Please design the floor of a toy truck's cargo box, 250 a year. The datum is the box's outer front face, at floor level on the centreline. The box is 292 mm long and 176 mm wide outside. Its 9 mm side and front walls are rebated and cover the floor's edges with a 4 mm lip; the rebates can be up to 10 mm high. The rear edge is open.

Below lies the chassis, 80 mm wide and ending 214 mm behind the datum, with pilots 35 and 155 mm behind the datum, 24 mm either side, for 4 x 20 mm countersunk screws.

Two hinges carry the tail flap, with their pin line at the rear edge. Their leaves are 25 mm wide, 1.5 mm thick and reach 20 mm in, with corners of 3 mm radius, centred 65.5 mm off the middle. Each has two 3 mm rivets, 12 mm from the pin and 14 mm apart. Leaves and rivets lie flush with the floor; the knuckles stand 4.5 mm above it, so cargo slides in between the hinges.

Loads: 100 N down through one side wall; up to 110 N rearward on each rivet.

With walls glued to three edges, the floor must keep its size, so it is plywood. The 4 mm lips leave 288 x 168 mm.

I choose 9 mm. A load of 100 N in one wall acts about 44 mm outside the chassis edge: 4.4 Nm over some 210 mm of supported length, or 1.6 MPa. The thickness is needed more at the hinges. Their pockets take 1.5 mm and leave 7.5 mm for the rivets, so 110 N presses on the hole with 110 / (3 x 7.5) = 4.9 MPa. It also gives the 20 mm screws 11 mm in the chassis.

The pockets are 25.4 mm wide and 20.2 mm deep from the rear edge, 0.2 mm larger than the leaf all round, with round corners like the leaves. The rivet holes are 3.1 mm and go right through. Four 4.5 mm screw holes are countersunk from above, so nothing catches the cargo.

All of this is cut from above in one set-up on the router, then the board is painted, but left bare where the walls are glued on, as wood glue holds poorly on paint.

The model, in FreeCAD:

```python
"""Box floor."""

import FreeCAD as App
import Part
from FreeCAD import Vector

SIDES = (-1, 1)  # right, left
FIT = 0.4
SCREW_HEAD = 8
CLEAR_D = 4.5
FLOOR_SCREWS = [(x, y) for x in (-155, -35) for y in (-24, 24)]
BOX_L = 292
BOX_W = 176
WALL_T = 9
LIP = 4  # what the rebates leave of a wall
HINGE_L = 25
LEAF_W = 20
LEAF_T = 1.5
LEAF_R = 3
HINGE_Y = (BOX_W - HINGE_L) / 2 - WALL_T - 1  # close to the walls, so that cargo slides in between them
LEAF_HOLE_X, LEAF_HOLES_Y = 12, (-7, 7)
RIVET_HOLE = 3.1
HINGE_HOLES_Y = [s * HINGE_Y + y for s in SIDES for y in LEAF_HOLES_Y]


def hinge_recesses():
    """The room for both hinges, opened flat with their pins along y."""
    length, width = 2 * LEAF_W + FIT, HINGE_L + FIT
    recesses = []
    for s in SIDES:
        corner = Vector(-length / 2, s * HINGE_Y - width / 2, -LEAF_T)
        recess = Part.makeBox(length, width, LEAF_T, corner)
        upright = [e for e in recess.Edges if e.BoundBox.ZLength > LEAF_T / 2]
        recesses.append(recess.makeFillet(LEAF_R + FIT / 2, upright))
    return Part.makeCompound(recesses)


floor = Part.makeBox(BOX_L - LIP, BOX_W - 2 * LIP, WALL_T, Vector(-BOX_L, LIP - BOX_W / 2, 0))

holes = []
for x, y in FLOOR_SCREWS:
    holes.append(Part.makeCylinder(CLEAR_D / 2, WALL_T, Vector(x, y, 0)))
    # 90 degree countersink
    holes.append(Part.makeCone(0, SCREW_HEAD / 2, SCREW_HEAD / 2, Vector(x, y, WALL_T - SCREW_HEAD / 2)))
for y in HINGE_HOLES_Y:
    holes.append(Part.makeCylinder(RIVET_HOLE / 2, WALL_T, Vector(LEAF_HOLE_X - BOX_L, y, 0)))

floor = floor.cut(holes)
floor = floor.cut(hinge_recesses().translated(Vector(-BOX_L, 0, WALL_T)))

result = floor.removeSplitter()
Part.show(result)
```
